Toy cars are pushed into a passage in a larger toy and must not roll out again. This part is the one-way door. Distances are from its hinge axis.
- Cars: up to 33 mm wide and 28 mm high, 25 to 40 g. They arrive from the front and have to push the door open by their own motion.
- Passage: floor 42.1 mm below the axis, side walls 22.4 mm either side of the centre at the foot and 22.8 mm at the axis.
- Bearings: slots 3.3 mm wide, open at the top, in walls that end 24.2 mm from the centre. A ceiling 1.9 mm above the axis closes them.
- Stops: two edges 2.2 mm behind the axis, from 28.5 mm down, reaching in to 20.8 mm from the centre.
- It shuts without a spring.
- 60,000 a year.

A 25 g car has little push to spare, so the door must be light. It is a polypropylene plate, 44.4 mm wide and 1.6 mm thick, and weighs about 2.5 g. Its own weight shuts it.

The plate hangs 34 mm down from the axis. Against the stops it leans back by about 6 degrees, and its lower edge is some 8 mm above the floor, low enough to meet the end of a car. The plate overlaps each stop by a little over 1 mm, so it can't swing forward.

A 3 mm rod runs along the whole top edge and sticks out as the two pins. It stiffens the plate and drops into the open slots without tools. The mould parts through the middle of the rod, so a plain two-part tool makes it.

CAD program (OpenSCAD, mm):

```openscad
// Flap. It hangs from its pins along -z and lets a car in but not out.

$fn = 96;

FLAP_LENGTH = 34;
FLAP_HALF = 22.2;
FLAP_T = 1.6;
FLAP_PIN = 3;

// Revolves a profile of (length, radius) points about the x axis.
module spun(profile) {
    first = profile[0];
    last = profile[len(profile) - 1];
    rotate([0, 90, 0])
        rotate_extrude()
            polygon([
                [0, first[0]],
                for (p = profile) [p[1], p[0]],
                [0, last[0]]
            ]);
}

union() {
    translate([-FLAP_HALF, -FLAP_T / 2, -FLAP_LENGTH])
        cube([2 * FLAP_HALF, FLAP_T, FLAP_LENGTH]);
    spun([
        [-FLAP_HALF - 4.5, 1],
        [-FLAP_HALF - 4, FLAP_PIN / 2],
        [FLAP_HALF + 4, FLAP_PIN / 2],
        [FLAP_HALF + 4.5, 1]
    ]);
}
```
